The round skirt of our delivery robot has a service opening at the front, which needs a closing panel. It is in plain view, so no fastener may show outside.

Datum: robot axis and floor; the front is toward -y. The skirt's outer radius is 250 mm up to z = 232; above that it leans in, to 244.5 at z = 284. The panel should continue this face. Its recess is 165.6 mm wide, from z = 107.2 to 273.8, with 6.8 mm corners, and 3.2 mm deep.

Four seats with 4.5 mm holes and 3 mm floors face forward at y = -223, x = ±71, z = 121 and 232. They can be reached from inside before the skirt is mounted.

The skirt is also the bumper: a knock can put 250 N on the panel. Indoors, wiped with household cleaner. 2,000 a year.

To look like part of the skirt, the panel has to repeat a curved face with a crease in it. Injection-moulded ABS gives that face and the screw bosses in one piece, and 2,000 a year carries the mould.

The outline is 164 × 165 mm with 6 mm corners, which leaves an even 0.8 mm gap round it. The wall is 3 mm in a 3.2 mm recess. Under a knock, the panel's edges therefore give only 0.2 mm before the skirt's rim backs them up.

Four bosses run back from the wall to the seats at y = -223. They are 8.2 mm across at the end, with 3.3 mm pilots for 4.2 mm tapping screws driven from inside, so no screw shows in front. The bosses are about 14.5 mm long, enough for 10 mm of screw. They have 0.6° of draft and leave the mould along y with the rest.

On a plain 3 mm wall, the bosses would show as four sink marks on the front: at the root their walls are 2.7 mm thick, where 60% of the panel's wall, or 1.8 mm, is usual behind a visible face. The inside of the panel's wall is therefore sunk by 1 mm in a 13 mm circle round each boss, and the pilot runs as deep. The thickest spot at the root is then about 3 mm instead of 3.6, like the wall itself. If one boss took the whole 250 N of a knock, the 2 mm left round it would bear 5 MPa in shear and about 16 MPa in bending; ABS yields near 40.

The part in build123d (millimetres):

```python
"""Front panel."""

import functools
import math
from build123d import *

WALL = 3
SLIGHT_DRAFT = math.tan(math.radians(0.6))
BOSS_D, PILOT_D = 8.2, 3.3  # for 4.2 tapping screws
RELIEF_D, RELIEF = 13, 1  # the wall is thinner round each boss, against sink marks on the front
BASE_R = 250
CREASE_Z = 232
SHOULDER_R = 244.5
BASE_TOP = 286
PANEL_W = 164
PANEL_Z = (108, 273)
PANEL_R = 6
PANEL_SCREWS = [(x, z) for x in (-71, 71) for z in (121, 232)]
PANEL_SEAT = 223
FRONT = (0, -1, 0)
BACK = (0, 1, 0)
RIGHT = (1, 0, 0)


def facing(at, way, x_dir=None):
    """The place at a point, with its z along way."""
    return Plane(at, x_dir=x_dir or (BACK if abs(way[0]) == 1 else RIGHT), z_dir=way).location


def turned(*points):
    """A round solid about z from the points (r, z) of its section."""
    with BuildPart() as part:
        with BuildSketch(Plane.XZ):
            Polygon(*points, align=None)
        revolve(axis=Axis.Z)
    return part.part


def boss(at, way, length=60):
    """A drafted screw boss whose end is at a point; it runs along way into the wall."""
    r, bore, taper = BOSS_D / 2, PILOT_D / 2, length * SLIGHT_DRAFT
    return facing(at, way) * turned((bore + 0.5, 0), (r, 0), (r + taper, length), (bore - taper, length), (bore, 0.5))


def relief(at, way, length=20):
    """The drafted room round a boss, within which the wall is thinner; it narrows along way."""
    r = RELIEF_D / 2
    return facing(at, way) * turned((0, 0), (r + length * SLIGHT_DRAFT, 0), (r, length), (0, length))


def slab(width, z, radius, grow=0.0):
    """A rounded rectangle between two heights, as seen from the front."""
    with BuildSketch() as sketch:
        with Locations((0, (z[0] + z[1]) / 2)):
            RectangleRounded(width + 2 * grow, z[1] - z[0] + 2 * grow, radius + grow)
    return sketch.sketch


def straight(sketch, front=260, back=100):
    """The room along y behind a sketch."""
    return Solid.extrude((Plane.XZ.offset(back) * sketch).faces()[0], (0, back - front, 0))


@functools.cache
def drum(depth=0.0):
    """The base as one solid, depth under its outer face."""
    with BuildPart() as part:
        with BuildSketch(Plane.XZ) as profile:
            Polygon((0, 10), (BASE_R - depth, 10), (BASE_R - depth, CREASE_Z), (SHOULDER_R - depth * 0.9, BASE_TOP - 2 - depth * 0.8), (0, BASE_TOP + 85 - depth), align=None)
            fillet(profile.vertices().sort_by(Axis.Y)[-2], 8.5 - depth)
        revolve(axis=Axis.Z)
    return part.part


form = drum
inside = form(WALL).fuse(*[relief((x, -PANEL_SEAT, z), FRONT) & form(WALL - RELIEF) for x, z in PANEL_SCREWS])

with BuildPart() as part:
    add(form(0) & straight(slab(PANEL_W, PANEL_Z, PANEL_R), back=200))
    add(inside.cut(*[boss((x, -PANEL_SEAT, z), FRONT) for x, z in PANEL_SCREWS]), mode=Mode.SUBTRACT)

result = part.part
```
